This double gear turns freely on a 12 mm shaft in a Venus rover's gearbox, dry at 462 °C, and carries 25 N m. Measured from its driven face, it is 78.2 mm long and takes a dry bush of 12 × 16 × 23.8 mm in each end. It drives a 38-tooth module 2 wheel, 62 mm away, at 16 to 28 mm, and a 28-tooth module 1.5 idler, 35.25 mm away, whose teeth lie at 54.4 to 75.4 mm. A dog's three 5 mm pins, on a 28 mm circle, enter the driven face by 3.8 mm. A locking ring with inward module 2 teeth, tips at 23 mm radius, waits at 43.3 to 51.2 mm. It slides 10 mm toward the driven face together with the dog as that withdraws, and must stop the gear without trapping the dog. Two are needed a year.

The centre distances fix 24 teeth of module 2 and 19 of module 1.5. In reverse the small teeth carry 25 / 0.01425 = 1.75 kN on 12 mm of width, so I use stainless 420, turned, hobbed twice and hardened, with the bore ground afterwards.

The large teeth end at 40.4 mm, 2.9 short of the waiting ring. From there to the small teeth at 63.4 mm the body is only 24 mm across. That groove gives the ring its place, clears the idler's tips and lets both hobs run out, provided that the module 1.5 hob is at most 50 mm across; one of 56 mm would cut 1.5 mm deep into the ends of the large teeth. The small teeth are 31.5 mm across, so the ring passes over them.

Six 7 mm holes take the three pins, so the dog finds a place every 60 degrees. Their mouths are countersunk to 10 mm, 1.5 deep. When the ring enters after 2.9 mm, the pins are only 0.9 deep and lie in those cones, so a stalled drive pushes the dog out instead of holding it.

The part in build123d (millimetres):

```python
"""Long pinion. Its large teeth drive forward, its small ones the reverse idler."""

from collections import namedtuple
from math import acos, cos, degrees, dist, pi, radians, sin, sqrt, tan
from build123d import *

UP, DOWN, FAR, NEAR, REAR, FRONT = (Vector(v) for v in ((0, 0, 1), (0, 0, -1), (0, 1, 0), (0, -1, 0), (1, 0, 0), (-1, 0, 0)))


def polar(r, angle, about=(0, 0)):
    return (about[0] + r * cos(radians(angle)), about[1] + r * sin(radians(angle)))


def beside(p, dx, dy):
    return (p[0] + dx, p[1] + dy)


WHEEL_T = 6.35
CHEEK = 7.94
PRESS = 0.03
SLIP = 0.02
FLOAT = 0.2
BACKLASH = 0.16
SHAFT_D = 12
SEAT_D = 24
QUILL_D = 15
DRILL_D = 5
BUSHES = {"Bush 40": (40, 46, WHEEL_T, 52, 2), "Bush 25": (25, 35, 15, 42, 3), "Bush 15": (15, 20, 6, 24, 2), "Bush 12": (12, 16, 8, 20, 2),
          "Bush 9": (9, 12, 6, 16, 2), "Short bush 9": (9, 12, 3, 16, 2), "Bush 5": (5, 8, 6, 10, 1.5), "Sleeve bush": (12, 16, 23.8, 16, 0),
          "Drive bush 12": (12, 16, 8, 20, 2), "Drive bush 9": (9, 12, 6, 16, 2), "Thrust bush": (28, 35, 15, 42, 3)}
SEAT = {bore: outside - PRESS for bore, outside, *_ in BUSHES.values()}
LIP = BUSHES["Bush 12"][4]
HUB_Z = 107
WHEELBASE = 1012
LEAN = 226
LOWER_FRONT = ((LEAN - WHEELBASE) / 2, HUB_Z)
M = 2
PINION_Z = 18
BOX_Z = 103
RING_Z = 44
LONG_Z = 24
REVERSE_M = 1.5
BACK_Z = 19
CENTRES = M * (PINION_Z + RING_Z) / 2
OUTPUT = (LOWER_FRONT[0] + sqrt(CENTRES ** 2 - (HUB_Z - BOX_Z) ** 2), BOX_Z)
LINE = beside(OUTPUT, CENTRES, 0)
MITRES = {"Line mitre": (2, 20, SHAFT_D + SLIP, 28, 32, (4, 27.5)), "Side gear": (2, 20, QUILL_D + SLIP, 30, 32, (5, 27.5)), "Planet gear": (2, 20, SEAT[9], 30, 24, None),
          "Wrist mitre": (1, 26, SHAFT_D - PRESS, 20, 16, None), "Drill mitre": (1, 14, DRILL_D - PRESS, 10, 8.6, None), "Pinned mitre": (1, 14, DRILL_D + SLIP, 10, 14, (2, 11.5))}
MITRE_BACK = MITRES["Line mitre"][4]
GOING = (LINE[0], -160)
LOOSE_L, LOOSE_W, IDLER_W = BUSHES["Sleeve bush"][2], 12, 21
Dog = namedtuple("Dog", "length travel d root groove pcd sleeve pin dowel")
DOGS = {"Clutch dog": Dog(20, 10, 44, 35, 6.4, 28, QUILL_D, 20, 28), "Reverse dog": Dog(21, 5, 59, 51, 15.5, 42, 28, 35, 26)}
(CLUTCH, REVERSER), DOG_SLOT, DOG_PLAY = DOGS.values(), 5.1, 0.1
CLUTCH_ROOM, REVERSE_ROOM = (dog.length + dog.travel + 2 * FLOAT for dog in DOGS.values())
FRONT_CHEEK_Y = GOING[1] + MITRE_BACK + FLOAT
GEARS_FROM = FRONT_CHEEK_Y + CHEEK + LIP + FLOAT
REVERSE_FACE = GEARS_FROM + LOOSE_L
FORWARD_FACE = REVERSE_FACE + REVERSE_ROOM
TRAVEL_FACE = FORWARD_FACE + 28
IDLER_COLLAR = REVERSE_FACE + FLOAT
PARK_Y = IDLER_COLLAR + 3
PARK_ENTRY = 2.9
DOG_MOUTH = 10
LONG_W, BACK_FROM = TRAVEL_FACE - PARK_Y - CHEEK - PARK_ENTRY, TRAVEL_FACE - REVERSE_FACE + IDLER_W - LOOSE_W  # where the groove starts and ends; the hob runs out in it


def profile(outside, inside=0, start=0, edge=0.4, sharp=()):
    """Half section of a turned piece. Steps are (diameter, up to z) or (from diameter, to diameter, up to z); edges get a lead-in,
    but for those at the heights in sharp, which lie too deep in a bore for the tool."""
    def side(steps):
        z, points = start, []
        for *ds, to in steps:
            points += [p for p in ((ds[0] / 2, z), (ds[-1] / 2, to)) if p not in points[-1:]]
            z = to
        return points

    ring = side(outside) + side(inside if isinstance(inside, list) else [(inside, outside[-1][-1])])[::-1]
    ring, corners = [Vector(p) for p in ring], []
    for a, p, b in zip(ring[-1:] + ring, ring, ring[1:] + ring[:1]):
        u, v = p - a, b - p
        if p.X > 0 and p.Y not in sharp and u.normalized().cross(v.normalized()).Z > 0.99 and min(u.length, v.length) > 2.4 * edge > 0:
            corners += [p - u.normalized() * edge, p + v.normalized() * edge]
        else:
            corners.append(p)
    return Face(Wire.make_polygon([(p.X, 0, p.Y) for p in corners]))


def drill(d, start, way, depth, point=False):
    """A hole from start along way; point: it ends in the drill's cone."""
    plane = Plane(start, z_dir=way)
    add(Solid.make_cylinder(d / 2, depth, plane), mode=Mode.SUBTRACT)
    if point:
        add(Solid.make_cone(d / 2, 0, 0.3 * d, plane.offset(depth)), mode=Mode.SUBTRACT)


def outline(points):
    """A face through corners; a pair of points is an arc through the first to the second."""
    edges, here = [], points[0]
    for p in [*points[1:], points[0]]:
        arc = not isinstance(p[0], (int, float))
        if arc or dist(here, p) > 1e-6:
            edges.append(Edge.make_three_point_arc(here, *p) if arc else Edge.make_line(here, p))
        here = p[1] if arc else p
    return Face(Wire(edges))


def half_tooth(m, z, r, backlash=BACKLASH):
    """Half the angle that an involute tooth of 20 degrees takes at radius r."""
    involute = lambda a: tan(a) - a
    return degrees((pi * m - backlash) / (2 * m * z) + involute(radians(20)) - involute(acos(min(1, m * z / 2 * cos(radians(20)) / r))))


def teeth(m, z, backlash=BACKLASH):
    """A spur gear's outline, with a tooth on +x."""
    tip, root = m * (z / 2 + 1), m * (z / 2 - 1.25)
    foot = max(m * z / 2 * cos(radians(20)), root + 0.4 * m)
    mid, points = (foot + tip) / 2, []
    for k in range(z):
        flank = lambda r, s, n=0: polar(r, 360 * (k + n) / z + s * half_tooth(m, z, r, backlash))
        points += [flank(foot, -1)] * (k == 0)
        points += [(flank(mid, -1), flank(tip, -1)), (polar(tip, 360 * k / z), flank(tip, 1)), (flank(mid, 1), flank(foot, 1)),
                   (polar(root, 360 * (k + 0.5) / z), flank(foot, -1, 1))]
    return outline(points)


def pinion(m, z, width, hub, length, bore, start=0):
    """Teeth from start to width, and a hub on to length."""
    extrude(Plane.XY.offset(start) * teeth(m, z), width - start, dir=UP)
    if length > width:
        revolve(profile([(hub, length)], start=width - 1), Axis.Z)
    revolve(profile([(bore + 0.8, bore, start + 0.4), (bore, length - 0.4), (bore, bore + 0.8, length)], start=start, edge=0), Axis.Z, mode=Mode.SUBTRACT)


def dog_holes(dog, mouth=0):
    for k in range(6):
        at = polar(dog.pcd / 2, 30 + 60 * k)
        drill(7, at, UP, 5, point=True)
        if mouth:
            add(Solid.make_cone(mouth / 2, 0, mouth / 2, Plane(at)), mode=Mode.SUBTRACT)


with BuildPart() as part:
    extrude(Plane.XY.offset(BACK_FROM) * teeth(REVERSE_M, BACK_Z), LOOSE_W, dir=UP)
    pinion(M, LONG_Z, LONG_W, SEAT_D, TRAVEL_FACE - GEARS_FROM, SEAT[12])
    dog_holes(CLUTCH, DOG_MOUTH)

result = part.part
```
